Housing for a cleaning robot's electronics, closed in front by a separate lid. 200 a year.

- Frame behind it: M6 threads 440 mm apart across and 190 mm in height.
- Contents, with size and spacing of their two M4 screws: computer 130 × 100 × 42 (144), wheel driver 150 × 97 × 32 (162), converter 64 × 58 × 26 (76), contactor 50 × 56 × 48 (64), fuse block 70 × 26 × 28 (82), safety relay 100 × 23 × 50 (112), diode 44 × 40 × 26 (56).
- Two boards, 160 × 110 and 120 × 90, M3 holes 5 mm from their edges.
- Lid: four M4 screws, 402 × 302 mm.
- Four looms in M32 glands and two battery cables in M20 glands; two antennas upright on M12 studs.
- Room: 520 mm wide, 95 mm deep, 450 mm high.
- Water may drip from above. Units are changed from the front.

The box is a tray with its open side to the front, so every unit can be reached once the lid is off. It is laser-cut from 1.9 mm aluminium 5052-H32 and its four walls are folded up. This alloy takes the 1.9 mm inside radius.

The floor is 484 × 328 mm, which lays all nine units side by side. The inside depth of 60 mm clears the tallest, the 50 mm relay, by 10 mm.

Looms and battery cables enter through the bottom wall, so drips run off them before they reach the box. Only the two antennas go through the top. The corners are left open by the folding. They are filled with sealant, except for a weep hole in each lower one.

Pressed-in nuts, 18 of M4 and 8 of M3, hold units, boards and lid posts. A unit can then be changed without reaching behind the box. Four 6.6 mm holes match the frame.

CAD program (FreeCAD, mm):

```python
"""Box. Its corners are filled with sealant but for a weep hole in the lower two."""

import FreeCAD as App
import Part
from FreeCAD import Vector

T19 = 1.9


def rounds(d, spots):
    """Cutters for round holes in the box's floor."""
    return [Part.makeCylinder(d / 2, T19 + 2, Vector(x, y, -T19 - 1)) for x, y in spots]


def grid(x, y, at=(0, 0)):
    return [(at[0] + a * x / 2, at[1] + b * y / 2) for a in (1, -1) for b in (1, -1)]


CLINCH = {3: (4.2, 6.3, 1.5), 4: (5.4, 7.9, 2), 5: (6.4, 8.7, 2), 6: (8.7, 11, 4)}  # self-clinching nuts: hole, body and its height
HOOP_X = 220
BOX_HALF, BOX_Z, BOX_DEEP = 242, (352, 680), 60
BOX_BOLTS = [(s * HOOP_X, z) for s in (1, -1) for z in (420, 610)]
LID_POSTS = grid(402, 302, (0, sum(BOX_Z) / 2))
GLANDS = {20: (-170, 170), 32: (-125, -72, 72, 125)}  # thread and places: the battery's cables, and four looms
UNITS = {"Computer": ((-130, 610), (130, 100, 42), 144), "Wheel driver": ((40, 615), (150, 97, 32), 162), "Converter": ((166, 545), (64, 58, 26), 76),
         "Contactor": ((160, 470), (50, 56, 48), 64), "Fuse holder": ((150, 405), (70, 26, 28), 82), "Safety relay": ((35, 405), (100, 23, 50), 112),
         "Charge diode": ((168, 620), (44, 40, 26), 56)}
ANTENNAS, ANTENNA_D = [Vector(x, BOX_Z[1], 24) for x in (-220, -50)], 12  # on the box's top, behind the plastic shell and cap
BOARDS = {"Power board": ((-125, 470), (160, 110)), "Control board": ((40, 490), (120, 90))}
BOARD_EDGE = 5


def board_holes(size):
    return grid(size[0] - 2 * BOARD_EDGE, size[1] - 2 * BOARD_EDGE)


BOX_THREADS = {3: [(x + a, y + b) for (x, y), size in BOARDS.values() for a, b in board_holes(size)], 4: LID_POSTS + [(x + s * pitch / 2, y) for (x, y), _, pitch in UNITS.values() for s in (1, -1)]}


def block(low, high, bottom, radius, width):
    """A block from low to high in y, centred in x, with its two lower edges along x rounded."""
    b = Part.makeBox(width, high - low, BOX_DEEP - bottom, Vector(-width / 2, low, bottom))
    edges = [e for e in b.Edges if abs(e.CenterOfMass.x) < 1e-4 and abs(e.CenterOfMass.z - bottom) < 1e-4]
    return b.makeFillet(radius, edges)


def flange(low, high, t, radius, width):
    """A strip bent up at both ends, low and high in y: radius is inside each bend."""
    return block(low, high, -t, radius + t, width).cut(block(low + t, high - t, 0, radius, width))


(low, high), reach = BOX_Z, 2 * T19
sides = flange(-BOX_HALF, BOX_HALF, T19, T19, high - low - 2 * reach - 1)
sides = sides.rotated(Vector(0, 0, 0), Vector(0, 0, 1), 90).translated(Vector(0, (low + high) / 2, 0))
ends = flange(low, high, T19, T19, 2 * (BOX_HALF - reach) - 1)
box = sides.fuse(ends).removeSplitter()

holes = rounds(6.6, BOX_BOLTS)
for d, spots in BOX_THREADS.items():
    holes += rounds(CLINCH[d][0], spots)
for d, places in GLANDS.items():
    for x in places:
        holes.append(Part.makeCylinder(d / 2 + 0.2, 6, Vector(x, low - 3, BOX_DEEP / 2), Vector(0, 1, 0)))
for at in ANTENNAS:
    holes.append(Part.makeCylinder(ANTENNA_D / 2 + 0.2, 6, at - Vector(0, 3, 0), Vector(0, 1, 0)))

result = box.cut(holes).removeSplitter()
Part.show(result)
```
